- Carries torque from a belt pulley to the wave generator of a joint reducer: 1.43 N m peak, up to 3,100 rpm, belt pull 125 N.
- All positions are along the shaft's axis, Z.
- Pulley: bore 8, from Z -18.3 to -7.5, with a radial M3 set screw at Z -13.6.
- Ball bearing 10 × 19 × 5, from Z -7.5 to -2.5. It locates the shaft.
- Wave generator: bore 24, from Z -2 to 4.3, with four tapped M3 holes on a 30 mm circle in its face at 4.3.
- Ball bearing 8 × 16 × 5, from Z 12 to 17. Its outer ring floats.
- Screw heads on a 32 mm circle reach down to Z 8 and turn at joint speed, so nothing at that radius may pass them.
- Runs in a closed housing: in grease from Z -2 upward, dry on the belt's side.
- 240 a year.

Everything sits on one axis, so the shaft is turned, in two chuckings. I choose 42CrMo4 because the journals take pressed bearing rings and the pulley's set screw bears on the shaft. Torsion hardly matters: 16 × 1,430 / (π × 8³) = 14 MPa at the pulley seat.

The journals are 10.006 and 8.006 mm for a light press. The pulley seat is 7.98 mm, so the pulley slides on, and a flat 3.5 mm from the axis takes its screw.

A 23.98 mm pilot centres the wave generator. Above it, a 39 mm flange lies on the generator's face and is held by four countersunk M3 screws. The flange is 2.8 mm thick and ends at Z 7.1, which leaves 0.9 mm to the screw heads at Z 8. With flush heads nothing on the flange stands higher.

Beyond the flange the shaft narrows to 10 mm, which forms the shoulder for the smaller bearing.

The part in build123d (millimetres):

```python
"""Input shaft."""

from math import cos, radians, sin
from build123d import *

CLEAR = {2: 2.4, 2.5: 2.9, 3: 3.4, 4: 4.5, 5: 5.5, 6: 6.6, 8: 9}
LEAD_IN = 0.5


def polar(r, angle, about=(0, 0)):
    return about[0] + r * cos(radians(angle)), about[1] + r * sin(radians(angle))


def circle_of(r, count, start=0, about=(0, 0)):
    return [polar(r, start + 360 * k / count, about) for k in range(count)]


SPLINE_Z = (-2, 5)
FLEX_Z = (12, 15)
PILOT_D = 24
GENERATOR_Z = 4.3
SHAFT_FLANGE_Z = 7.1
INPUT_BEARING_Z = -7.5
BELT_Z = -13.6
GENERATOR_SCREWS = circle_of(15, 4, 45)
HANG = (Align.CENTER, Align.CENTER, Align.MAX)
CUT = Mode.SUBTRACT


def face(axis, at, out=1):
    """A plane square to an axis. Its two coordinates are the other two axes in order, whichever way (out) it looks."""
    def place(u, v):
        origin = {"x": (at, u, v), "y": (u, at, v), "z": (u, v, at)}[axis]
        return Plane(origin, x_dir=(0, 1, 0) if axis == "x" else (1, 0, 0), z_dir=[out * (axis == a) for a in "xyz"]).location
    return place


def holes(on, spots, d, depth):
    with Locations(*[on(*spot) for spot in spots]):
        Cylinder(d / 2, depth, align=HANG, mode=CUT)


def seats(on, spots, d, depth, mouth=None):
    """Bores with a lead-in."""
    mouth = mouth or d + 2 * LEAD_IN
    holes(on, spots, d, depth)
    with Locations(*[on(*spot) for spot in spots]):
        Cone(d / 2, mouth / 2, (mouth - d) / 2, align=HANG, mode=CUT)


def countersunk(on, spots, m, depth):
    """For ISO 10642 heads."""
    seats(on, spots, CLEAR[m], depth, 2.24 * m)


def outline(points, r=0):
    """A polygon; a third number at a corner is its radius."""
    with BuildSketch(mode=Mode.PRIVATE) as sketch:
        Polygon(*[p[:2] for p in points], align=None)
        for x, y, *own in points:
            if radius := (own[0] if own else r):
                fillet(sketch.vertices().sort_by_distance((x, y, 0))[0], radius)
    return sketch.sketch


def box_outline(x0, x1, y0, y1, r=0):
    return outline([(x0, y0), (x1, y0), (x1, y1), (x0, y1)], r)


def prism(sketch, start, end, mode=Mode.ADD, axis="z"):
    """Extrudes a sketch, or a list of them, along an axis from start to end."""
    plane = {"x": Plane.YZ.offset(start), "y": Plane.XZ.offset(-start), "z": Plane.XY.offset(start)}[axis]
    faces = [plane * f for one in (sketch if isinstance(sketch, list) else [sketch]) for f in one.faces()]
    extrude(faces, end - start, dir=[axis == a for a in "xyz"], mode=mode)


def turned(profile, mode=Mode.ADD):
    """Revolves (radius, z) corners about Z."""
    revolve([Plane.XZ * f for f in outline(profile).faces()], Axis.Z, mode=mode)


SHAFT_END, FLAT_END, SHAFT_FLAT = BELT_Z - 4.8, BELT_Z + 3, 3.5
JOURNAL_R, SPIGOT_R = ((d + 0.006) / 2 for d in (10, 8))       # k5, for bearings 6800 and 688
SHAFT_OUTSIDE = [(3.5, SHAFT_END), (3.99, SHAFT_END + LEAD_IN), (3.99, INPUT_BEARING_Z), (4.7, INPUT_BEARING_Z), (JOURNAL_R, INPUT_BEARING_Z + 0.3), (JOURNAL_R, INPUT_BEARING_Z + 5),
                 (6.2, INPUT_BEARING_Z + 5), (6.2, SPLINE_Z[0]), (PILOT_D / 2 - LEAD_IN, SPLINE_Z[0]), (PILOT_D / 2 - 0.01, SPLINE_Z[0] + LEAD_IN), (PILOT_D / 2 - 0.01, GENERATOR_Z),
                 (19.5, GENERATOR_Z), (19.5, SHAFT_FLANGE_Z), (5, SHAFT_FLANGE_Z), (5, FLEX_Z[0]), (SPIGOT_R, FLEX_Z[0]), (SPIGOT_R, FLEX_Z[0] + 4.5), (3.5, FLEX_Z[0] + 5)]

with BuildPart() as shaft:
    turned([(0, SHAFT_END)] + SHAFT_OUTSIDE + [(0, FLEX_Z[0] + 5)])
    countersunk(face("z", SHAFT_FLANGE_Z), GENERATOR_SCREWS, 3, SHAFT_FLANGE_Z - GENERATOR_Z)
    prism(box_outline(SHAFT_FLAT, 5, -4, 4), SHAFT_END, FLAT_END, CUT)             # flat for the set screw

result = shaft.part
```
